A satellite receiver has to sit level, facing the sky, just under the top skin of a small unmanned aeroplane. The skin lets the signal through. Sixty are needed a year.

Datum: the middle of the receiver's underside.

- Receiver: 50 × 50 × 12 mm, 40 g, stuck on with a pad; its lead leaves aft.
- Skin: 1.5 mm plastic, its underside about 21 mm up in the middle.
- Four 2.2 mm tapping screws, 6.5 mm long, come through the skin 44 mm to each side and 24 mm fore and aft. There the underside is about 19 mm up and falls outward by some 4 degrees.
- A frame stands 33 mm ahead, a wing tube 48 mm behind.
- Landing shock: 5 g, so 2 N.

The load is nothing; the fit to a curved skin is the work. Four posts of slightly different length and lean would need bevelled spacers if I used sheet. Printed in PA12 powder they come in one piece with the plate, without a tool.

The plate is 96 × 58 × 2 mm, level, with 5 mm corners. It reaches just past the posts and stays clear of the frame and the wing tube.

Each post is 7 mm thick and stands square to the skin at its screw, so the screw pulls it flat. It stops 0.15 mm short of the skin. The 1.8 mm pilot hole runs about 7 mm into the post, while the screw reaches 5 mm past the skin, and 2.6 mm of wall is left round it.

CAD program (build123d, mm):

```python
"""Antenna carrier. x runs left, y aft and z up; the middle of the receiver's underside lies at (0, 49, 15)."""

import math
from build123d import *

BOND = 0.15  # gap between post and skin
POD_WALL = 1.5
POD_ROOM = POD_WALL + BOND
ROOF = 1.5  # draft of top and belly toward the centre seam
POD = [(-447, 5, -106, -109, -112, 2.0, 2.0, 0),
       (-445, 16, -100, -108, -119, 2.0, 2.0, 0),
       (-440, 28, -94, -106, -128, 2.0, 2.0, 1),
       (-430, 43, -84, -103, -140, 1.9, 2.0, 2),
       (-410, 61, -68, -96, -155, 1.9, 2.1, 4),
       (-380, 77, -48, -85, -167, 1.8, 2.6, 7),
       (-335, 91, -26, -70, -173, 1.8, 3.3, 10),
       (-275, 101, -5, -55, -176, 1.8, 4.0, 12),
       (-200, 109, 12, -40, -176, 1.8, 4.4, 13),
       (-120, 113, 24, -27, -176, 1.9, 4.6, 14),
       (-40, 115, 33, -15, -176, 2.2, 4.6, 14),
       (40, 115, 38, -8, -176, 3.2, 4.6, 14),
       (130, 115, 36, -8, -175, 3.8, 4.6, 14),
       (230, 113, 24, -20, -173, 3.8, 4.4, 14),
       (320, 102, 7, -38, -169, 3.4, 4.0, 12),
       (400, 82, -10, -54, -164, 3.0, 3.6, 9),
       (520, 59, -30, -72, -157, 2.7, 3.0, 5),
       (660, 48, -44, -85, -150, 2.6, 2.7, 2),
       (820, 44, -47, -88, -144, 2.7, 2.5, 1),
       (930, 42, -45, -86, -137, 2.8, 2.4, 0),
       (1000, 38, -46, -84, -127, 2.5, 2.2, 0),
       (1044, 35, -48, -83, -118, 2.1, 2.1, 0)]
GNSS_Y, GNSS_PITCH, GNSS_Z = 49, (88, 48), 15
CUT = Mode.SUBTRACT


def even(rows, count):
    """Rows at even steps, on curves that pass through the given ones without overshoot."""
    steps = [math.hypot(b[0] - a[0], 4 * max(abs(b[i] - a[i]) for i in (1, 2, 4))) for a, b in zip(rows, rows[1:])]
    rates = [[(v - u) / h for u, v in zip(a, b)] for a, b, h in zip(rows, rows[1:], steps)]
    slopes = [rates[0], *([2 * p * q / (p + q) if p * q > 0 else 0 for p, q in zip(a, b)] for a, b in zip(rates, rates[1:])), rates[-1]]
    out = []
    for i in range(count):
        s, k = i * sum(steps) / (count - 1), 0
        while k < len(steps) - 1 and s > steps[k]:
            s, k = s - steps[k], k + 1
        t, h = s / steps[k], steps[k]
        out.append([(1 + 2 * t) * (1 - t) ** 2 * a + t * (1 - t) ** 2 * h * p + t * t * (3 - 2 * t) * b + t * t * (t - 1) * h * q
                    for a, b, p, q in zip(rows[k], rows[k + 1], slopes[k], slopes[k + 1])])
    return out


def row_at(rows, x):
    """The row at x, on straight lines between the given ones and past their ends."""
    a, b = next(((a, b) for a, b in zip(rows, rows[1:]) if x <= b[0]), rows[-2:])
    return [u + (v - u) * (x - a[0]) / (b[0] - a[0]) for u, v in zip(a, b)]


def rod(at, d, low, high):
    """A cylinder on the z axis of a place."""
    return Solid.make_cylinder(d / 2, high - low, Plane((0, 0, low))).moved(at)


def grid(across, lengthwise):
    return [Pos(i * across / 2, k * lengthwise / 2) for i in (-1, 1) for k in (-1, 1)]


POD_LINES = even(POD, 500)


def pod_height(x, y, way=1):
    """The height of the top (way 1) or belly (way -1) skin."""
    _, half, top, chine, bottom, above, below, lean = row_at(POD_LINES, y)
    high, fullness, lean = (top - chine, above, 0) if way > 0 else (chine - bottom, below, lean)
    up = 1
    for _ in range(8):
        out = abs(x) / (half - lean * up)
        up = (1 - out**fullness) ** (1 / fullness)
    return chine + way * (high - half * math.tan(math.radians(ROOF)) * out) * up


def on_pod(x, y, way=1):
    """A place on the top or belly skin, with its z axis pointing out."""
    slope = lambda dx, dy: (pod_height(x + dx, y + dy, way) - pod_height(x - dx, y - dy, way)) / 2
    normal = Vector(-slope(1, 0), -slope(0, 1), 1) * way
    return Location(Plane(origin=(x, y, pod_height(x, y, way)), x_dir=(1, 0, slope(1, 0)), z_dir=normal))


GNSS_SCREWS = [on_pod(at.position.X, GNSS_Y + at.position.Y) for at in grid(*GNSS_PITCH)]

# Hangs the satellite antenna under the top skin
with BuildPart() as carrier:
    add([rod(at, 7, -30, -POD_ROOM) for at in GNSS_SCREWS])
    split(bisect_by=Plane.XY.offset(GNSS_Z - 1))
    with BuildSketch(Plane.XY.offset(GNSS_Z)):
        with Locations((0, GNSS_Y)):
            RectangleRounded(GNSS_PITCH[0] + 8, GNSS_PITCH[1] + 10, 5)
    extrude(amount=-2)
    add([rod(at, 1.8, -9, 0) for at in GNSS_SCREWS], mode=CUT)

result = carrier.part
```
